A progressive divider shares grease among three lines by three spools, each of which starts the next. The block at the foot of the stack must send the last spool's signals back toward the first, with the sides swapped; otherwise the spools stop. Pressure is up to 345 bar.

Datum: middle of the joint with the section above, at the face of the wing that carries the stack; x across, y out from the wing.
- The section's underside is flat, 76.2 mm wide and 28 mm deep. Its ports, 2.5 mm wide, are the supply at (0, 22), drives at (±17, 18) and returns at (±8, 18).
- Connect each drive to the return on the opposite side, and shut off the supply. Seals are O-rings 3.5 x 1.5.
- M5 tie rods pass down at (±33, 23) and (0, 5) and take nuts underneath.
- The wing has 7 mm holes at x = ±20.5, 12 mm below the joint.

Outdoor use, with mud and washing. One per divider, 2,000 a year.

The two links have to cross inside the block without touching. Each is a pair of 2.5 mm drillings that start in the ports and meet below, so no plugs are needed. One pair meets 5 mm further out than the row of ports, the other 5 mm further in. Where they cross, 3.4 mm of steel is left between them.

The drillings go down at 45° and reach about 16 mm below the joint. A height of 22 mm leaves 6 mm under them.

The section above is flat, so this block holds the five O-rings, in recesses of 6.5 x 1.15 mm. They squeeze the 1.5 mm cord by 23%. The recess under the supply has no drilling, and its floor shuts the passage.

The rods pass through 5.3 mm holes and the bolts to the wing through 6.6 mm holes. I mill the block from free-cutting steel, which suits long, thin drillings. The slanted ones are drilled in a jig, and zinc plating keeps rust off.

The part in FreeCAD (millimetres):

```python
"""End block."""

from math import hypot, radians, tan
import FreeCAD as App
import Part
from FreeCAD import Vector

Y = Vector(0, 1, 0)
Z = Vector(0, 0, 1)
HALF = 38.1
BASE_T = 28
END_H, BOLT_X, BOLT_IN = 22, 20.5, 12
PASSAGE = 2.5
RECESS = (6.5, 1.15)
SUPPLY_Y = 22
LINK_Y = 18
LINK_X = 17
RETURN_X = 8
JOINT_PORTS = [(0, SUPPLY_Y)] + [(s * x, LINK_Y) for x in (LINK_X, RETURN_X) for s in (-1, 1)]
TIE_RODS = [(-33, 23), (33, 23), (0, 5)]


def hole(at, along, d, depth, flat=False, lead=0):
    """Depth is that of the full diameter."""
    along = Vector(along).normalize()
    bore = Part.makeCylinder(d / 2, depth + lead, at - along * lead, along)
    if flat:
        return bore
    point = d / 2 * tan(radians(90 - 118 / 2))
    return bore.fuse(Part.makeCone(d / 2, 0, point, at + along * depth, along))


def slanted(start, end, past=0.0):
    way = end - start
    return hole(start, way, PASSAGE, way.Length + past, lead=2)


def recess(at, along):
    return hole(at, along, *RECESS, flat=True)  # for a 3.5 x 1.5 O-ring


def vee(a, b, way, aside=0):
    """Two drillings that meet inside the block and so link two ports. Each starts in the middle of the face that its O-ring bears on."""
    apex = (a + b) * 0.5 + Y * aside + way * hypot((b - a).Length / 2, aside)
    return [slanted(a, apex, 0.5), slanted(b, apex, 0.5)]


def end_holes():
    """The returns change sides here, so the last spool drives the first one back."""
    holes = [recess(Vector(x, y, 0), -Z) for x, y in JOINT_PORTS]
    for s in (-1, 1):
        holes += vee(Vector(s * RETURN_X, LINK_Y, -RECESS[1]), Vector(-s * LINK_X, LINK_Y, -RECESS[1]), -Z, 5 * s)
    holes += [hole(Vector(x, y, 0), -Z, 5.3, END_H) for x, y in TIE_RODS]
    holes += [hole(Vector(s * BOLT_X, BASE_T, -BOLT_IN), -Y, 6.6, BASE_T) for s in (-1, 1)]
    return holes


block = Part.makeBox(2 * HALF, BASE_T, END_H, Vector(-HALF, 0, -END_H))

result = block.cut(end_holes())
Part.show(result)
```
